A small robot arm turns on this fixed housing, which holds its bearings, hangs the motor that turns it and stops the far end of the swing. Measured from the axis and the underside, a 25 × 42 × 11 mm thrust bearing sits 3 mm up, round two flanged 19 mm bearings, 6 mm wide with 1.5 mm flanges, one entered from each end; six M3 screws to the legs lie 30 mm out, 12 mm either side of 0°, 80° and 240°; two more, 48 and 65 mm out along the motor's line and 27 mm clockwise of it seen from above, tie the motor's shelf to the base plate's tongue and the circuit board's holder below; and the 42 mm motor (22 mm pilot, four M3 screws on a 31 mm square, tapped strips 6 mm wide and 1.5 mm thick above) hangs 38.3 mm out at 160° and must slide at least 0.8 mm toward the axis and away from it to tension its belt. It carries 0.95 N m of tilt and 205 N of spring force beside a warm motor, and a flag 19 to 21.5 mm up, reaching 46.5 mm out, must stop at 140° with 35 N; yearly need, 100.

Every bore here is upright, so I print it in PETG that way up. PETG also bears the motor's warmth. Only the centre seat must be accurate: it is reamed to 18.95 mm for a press fit. Its boss is 9.4 mm high, which leaves 0.4 mm between the two bearings. The thrust bearing's pocket is 42.4 mm wide, loose enough for the lower race to centre itself on the balls.

A 4 mm shelf carries the motor. Channels for the strips leave 2.4 mm of plastic to clamp, and the slots run at 45° to the belt, so their flank takes 71% of its pull, square to the slot. An equal part acts along the slot, and only the screws' clamping holds that. The conical wall is cut away on that side for the motor's pulley.

The stop has to clear a strip, so its post is rooted to one side and leans over. At its 8 × 6.5 mm root, 35 N acting 16 mm up gives 8 MPa, and little more where it leans.

CAD program (build123d, mm):

```python
"""Base housing. Conical socket for the thrust bearing, with the base motor's shelf and the stop at the far end of the swing."""

import math
from build123d import *

BASE_SWING = 90
M3_HOLE = 3.4
M3_HEAD_HOLE = 6.2
LEAD = 0.4                                  # lead-in of seats and bores
BEARINGS = {    # bore, inner ring, outside, width, flange diameter, flange thickness
    "F686": (6, 8.2, 13, 5, 15, 1.1),
    "F624": (4, 6.9, 13, 5, 15, 1),
    "F626": (6, 9.5, 19, 6, 22, 1.5),
}
CENTRE_D, _, CENTRE_FLANGE_D, CENTRE_FLANGE_T = BEARINGS["F626"][2:]
PRESS = 0.05                                # interference of a bearing, bush or spindle in its reamed seat
THRUST_BORE = 25
THRUST_D = 42
MOTOR_W = 42
MOTOR_HOLES = 31
PILOT_D = 22
TENSION, SLOT_SLANT, SLOT_PLAY = 1.5, 45, 0.4
STRIP_L = MOTOR_HOLES + 6
STRIP_W = 6
STRIP_R = 1.5
MOTOR_FLOOR = 2.4                           # plastic between a motor's face and its strips: under 4 MPa at 0.2 N m a screw
CENTRES = 38.32                             # what the 200 mm loop gives
LEG_ANGLES, MOTOR_ANGLE = (0, 80, 240), 160     # the motor hangs in the widest gap between the legs
LEG_OUT = 35
LEG_SCREW = (30, 12)
PLATE_Z, PLATE_T = 41, 6
HOUSING_Z, HOUSING_H, HOUSING_TOP_R, BOSS_H, TAB_T = PLATE_Z + PLATE_T, 10, 27, 4, 4
THRUST_Z, CENTRE_BOSS_H = 50, 9.4
FLAG_R, FLAG_BACK = 46.5, -40               # the flag's tip, and the angle of its stopping edge at the near end of the swing
TONGUE_IN = MOTOR_W / 2 + TENSION + 0.6
TONGUE_SIDE = 31
SHELF_SCREWS = [(x, -27) for x in (48, 65)]                 # tie the motor's shelf, the tongue and the holder together
FLOOR_Z = 68.5
UP = (Align.CENTER, Align.CENTER, Align.MIN)
DOWN = (Align.CENTER, Align.CENTER, Align.MAX)


def polar(r, angle):
    return r * math.cos(math.radians(angle)), r * math.sin(math.radians(angle))


def turned(points, angle):
    c, s = polar(1, angle)
    return [(x * c - y * s, x * s + y * c) for x, y in points]


def outline(points):
    """A polygon in the current sketch, whichever way its corners run."""
    area = sum(a[0] * b[1] - b[0] * a[1] for a, b in zip(points, [*points[1:], points[0]]))
    Polygon(*(points if area > 0 else points[::-1]), align=None)


def prism(points, z0, z1, plane=Plane.XY, mode=Mode.ADD):
    with BuildSketch(plane.offset(z0)) as sketch:
        outline(points)
    extrude(sketch.sketch, z1 - z0, dir=plane.z_dir, mode=mode)


def lathe(points, mode=Mode.ADD):
    """Revolves (radius, z) corners about Z."""
    with BuildSketch(Plane.XZ) as sketch:
        outline(points)
    revolve(sketch.sketch, Axis.Z, mode=mode)


def bore(d, z0, z1, low=0, high=0):
    """A hole along Z at the current locations, with lead-in chamfers at its low and high mouth."""
    with Locations((0, 0, z0)):
        Cylinder(d / 2, z1 - z0, align=UP, mode=Mode.SUBTRACT)
        if low:
            Cone(d / 2 + low, d / 2, low, align=UP, mode=Mode.SUBTRACT)
    if high:
        with Locations((0, 0, z1)):
            Cone(d / 2, d / 2 + high, high, align=DOWN, mode=Mode.SUBTRACT)


def motor_slots(middle, z0, z1):
    """NEMA 17 seat; the belt pulls toward -X, and holds the pilot on that flank. middle: the width of the central slot."""
    with BuildPart() as cutter:
        with BuildSketch(Plane.XY.offset(z0)), Locations(polar(SLOT_PLAY / 2 - 0.05, -SLOT_SLANT)):
            SlotCenterToCenter(2 * TENSION, middle, rotation=90 - SLOT_SLANT)
            with Locations(*FACE_HOLES):
                SlotCenterToCenter(2 * TENSION, M3_HOLE, rotation=90 - SLOT_SLANT)
        extrude(amount=z1 - z0)
    return cutter.part


def at_legs(x, y):
    return [p for a in LEG_ANGLES for p in turned([(x, -y), (x, y)], a)]


SIDE_SHIFT, TAKE_UP = polar(TENSION, SLOT_SLANT)        # a motor's travel each way, across its belt and along it
SQUARE = [(1, 1), (-1, 1), (-1, -1), (1, -1)]
FACE_HOLES = [(x * MOTOR_HOLES / 2, y * MOTOR_HOLES / 2) for x, y in SQUARE]

floor, pocket, boss = THRUST_Z - HOUSING_Z, THRUST_D / 2 + 0.2, THRUST_BORE / 2 - 0.3       # the lower race centres itself on the balls
shelf, finger = CENTRES + MOTOR_W / 2 + 1, SHELF_SCREWS[-1][0] + 4
with BuildPart() as housing:
    lathe([(0, 0), (LEG_OUT, 0), (LEG_OUT, 2), (HOUSING_TOP_R, HOUSING_H), (0, HOUSING_H)])
    with BuildSketch(Plane.XY.rotated((0, 0, MOTOR_ANGLE))) as sketch:
        outline([(0, -TONGUE_SIDE), (finger, -TONGUE_SIDE), (finger, -TONGUE_IN), (shelf, -TONGUE_IN), (shelf, TONGUE_IN + 1.5), (0, TONGUE_IN + 1.5)])
        fillet(sketch.vertices().filter_by(lambda v: v.X > 0), 2)
    extrude(amount=TAB_T)
    with BuildSketch(Plane.XY.offset(TAB_T)):       # the cone is cleared for the motor's pulley
        outline(turned([(0, 0), polar(shelf, -46), polar(shelf, 46)], MOTOR_ANGLE))
        Circle(pocket + 1.9, mode=Mode.SUBTRACT)
    extrude(amount=HOUSING_H, mode=Mode.SUBTRACT)
    with Locations(*at_legs(*LEG_SCREW)):
        Cylinder(3.9, BOSS_H, align=UP)
        bore(M3_HEAD_HOLE + 0.4, BOSS_H, HOUSING_H)
        bore(M3_HOLE, 0, BOSS_H)
    lathe([(boss, floor), (pocket, floor), (pocket, HOUSING_H - LEAD), (pocket + LEAD, HOUSING_H), (0, HOUSING_H), (0, CENTRE_BOSS_H), (boss, CENTRE_BOSS_H)], Mode.SUBTRACT)
    bore(CENTRE_D - PRESS, 0, CENTRE_BOSS_H, LEAD, LEAD)
    add(Rot(0, 0, MOTOR_ANGLE) * Pos(CENTRES, 0) * motor_slots(PILOT_D + SLOT_PLAY, 0, TAB_T), mode=Mode.SUBTRACT)
    with BuildSketch(Plane.XY.offset(MOTOR_FLOOR)), Locations(Rot(0, 0, MOTOR_ANGLE) * Pos(CENTRES + 5, 0)), GridLocations(0, MOTOR_HOLES, 1, 2):
        RectangleRounded(STRIP_L + 11.6, STRIP_W + 2 * SIDE_SHIFT + 0.4, STRIP_R)   # channels for the nut strips
    extrude(amount=HOUSING_H, mode=Mode.SUBTRACT)
    with Locations(Rot(0, 0, MOTOR_ANGLE) * Pos(CENTRES, 0, MOTOR_FLOOR)):      # blunts the tips between the channels and the pilot's slot
        Box(16, MOTOR_HOLES, TAB_T, align=UP, mode=Mode.SUBTRACT)
    top = FLOOR_Z - HOUSING_Z - 0.2                 # the stop leans over a strip, into the flag's way
    prism([(-15, TAB_T), (-7, TAB_T), (-7, TAB_T + 1), (3.5, top - 5.5), (3.5, top), (0, top), (0, top - 3), (-5, top - 3), (-15, TAB_T + 3)],
          FLAG_R - 5, FLAG_R + 1.5, Plane.YZ.rotated((0, 0, FLAG_BACK + 2 * BASE_SWING)))
    with Locations(*turned(SHELF_SCREWS, MOTOR_ANGLE)):
        bore(M3_HOLE, 0, TAB_T)

result = housing.part
```
